Small part, two jobs: close the tilting camera from behind, and end its travel at level and at 40° down.

Work from the tilt axis. The housing's rear edge lies 2.2 mm behind it, an oval of 12.3 x 8.9 mm outside and 10.5 x 7.1 inside, with the bore straight for 1.5 mm. A thin flex lead, less than 5 mm wide, leaves 1.1 mm above the axis.

The hull offers two pairs of stops, each from 2.7 to 4.9 mm either side of the middle. One is a ledge 0.6 mm below the axis, starting 5.2 mm behind it. The other is a face 4.1 mm above the axis, from 3.0 mm behind it.

Someone will push the lens past its end with a finger; allow 4.5 N in all on a pair of stops. The yearly need is 200,000.

The stops lie behind the camera, so the cover can carry them and the housing's visible face stays clean.

Two tabs, 2.2 mm wide and 1.2 mm thick, reach 5.7 mm behind the axis. When the camera is level their undersides lie on the ledge with 0.5 mm of overlap; at 40° down their upper edges meet the other stop. Each takes 2.25 N at most 2.5 mm from the cover, so 5.6 N mm on a 0.53 mm³ section: 11 MPa, which is easy for ABS.

The cover is 1 mm thick and bevelled toward the rear, which gives it room to swing. A lip enters the housing by 1.4 mm with 0.05 mm of clearance all round. It places the cover and gives the glue a wall to hold. A slot of 5 x 1 mm lets the flex lead out.

Everything points fore and aft, so a two-part injection mould makes it.

The part in build123d (millimetres):

```python
"""Camera back. The origin lies on the tilt axis, +z is the way the camera looks, and +y is up when it is level."""

import math
from build123d import *

WALL = 0.95
GAP = 0.1  # between mouldings that nest or run
CAMERA_A = 6.2
CAMERA_B = 4.5
CAMERA_BACK = 2.2
BACK_T = 1
TAB_X = 3.8
TAB_END = 5.7
TAB_WIDTH = 2.2
TAB_T = 1.2


def outline(corners, inset=0, z=0):
    """The lines and arcs of an anticlockwise outline at height z, drawn in by inset."""
    points = [Vector(x, y, z) for x, y, _ in corners]
    ways = [(b - a).normalized() for a, b in zip(points, points[1:] + points[:1])]
    bends = []
    for point, (_, _, radius), before, after in zip(points, corners, ways[-1:] + ways, ways):
        turn = math.atan2(before.cross(after).Z, before.dot(after))
        corner = point + (before + after).rotate(Axis.Z, 90) * (inset / (1 + math.cos(turn)))
        leg = radius and max(radius - math.copysign(1, turn) * inset, 0.3) * math.tan(abs(turn) / 2)
        bends.append((corner - before * leg, before, corner + after * leg))
    edges = []
    for (start, way, end), following in zip(bends, bends[1:] + bends[:1]):
        if start != end:
            edges.append(Edge.make_tangent_arc(start, way, end))
        edges.append(Edge.make_line(end, following[0]))
    return edges


def facet(a, b):
    """The plane, cone or blend between two edges, one above the other."""
    if a.geom_type == GeomType.LINE:
        return Face(Wire.make_polygon([a @ 0, a @ 1, b @ 1, b @ 0]))
    if (a.arc_center - b.arc_center).cross(Vector(0, 0, 1)).length < 1e-7:
        return Face.revolve(Edge.make_line(a @ 0, b @ 0), math.degrees(a.length / a.radius), Axis(a.arc_center, (a % 0).cross(a % 1)))
    return Face.make_surface_from_curves(a, b)


def faceted(corners, *levels):
    """A solid with flat facets through levels of (z, inset)."""
    rings = [outline(corners, inset, z) for z, inset in levels]
    sides = [facet(a, b) for low, high in zip(rings, rings[1:]) for a, b in zip(low, high)]
    return Solid(Shell([Face(Wire(rings[0])), *sides, Face(Wire(rings[-1]))]))


def rib(x0, x1, y0, y1, start, end, draft=1):
    """A block with these sides at height start, which narrows toward end."""
    corners = [(x0, y0, 0), (x1, y0, 0), (x1, y1, 0), (x0, y1, 0)]
    return faceted(corners, (start, 0), (end, abs(end - start) * math.tan(math.radians(draft))))


def both_sides(solid):
    return [solid, solid.mirror(Plane.YZ)]


def oval(*levels):
    """A solid through ovals of the housing's shape, at levels of (z, inset)."""
    with BuildPart() as solid:
        for z, inset in levels:
            with BuildSketch(Plane.XY.offset(z)):
                Ellipse(CAMERA_A - inset, CAMERA_B - inset)
        loft(ruled=True)
    return solid.part


with BuildPart() as back:
    add(oval((-CAMERA_BACK - BACK_T, 0.6), (-CAMERA_BACK, 0.05)))
    add(oval((-CAMERA_BACK, WALL + GAP / 2), (-CAMERA_BACK + 1.1, WALL + GAP / 2), (-CAMERA_BACK + 1.4, WALL + 0.2)))
    add(oval((-CAMERA_BACK, 2 * WALL + 0.25), (0, 2 * WALL + 0.2)), mode=Mode.SUBTRACT)
    add(both_sides(rib(TAB_X - TAB_WIDTH / 2, TAB_X + TAB_WIDTH / 2, -TAB_T / 2, TAB_T / 2, -CAMERA_BACK - 0.5, -TAB_END, 0)))
    with Locations((0, 1.1, -CAMERA_BACK)):
        Box(5, 1, 2 * BACK_T, mode=Mode.SUBTRACT)  # slot for the flex lead

result = back.part
```
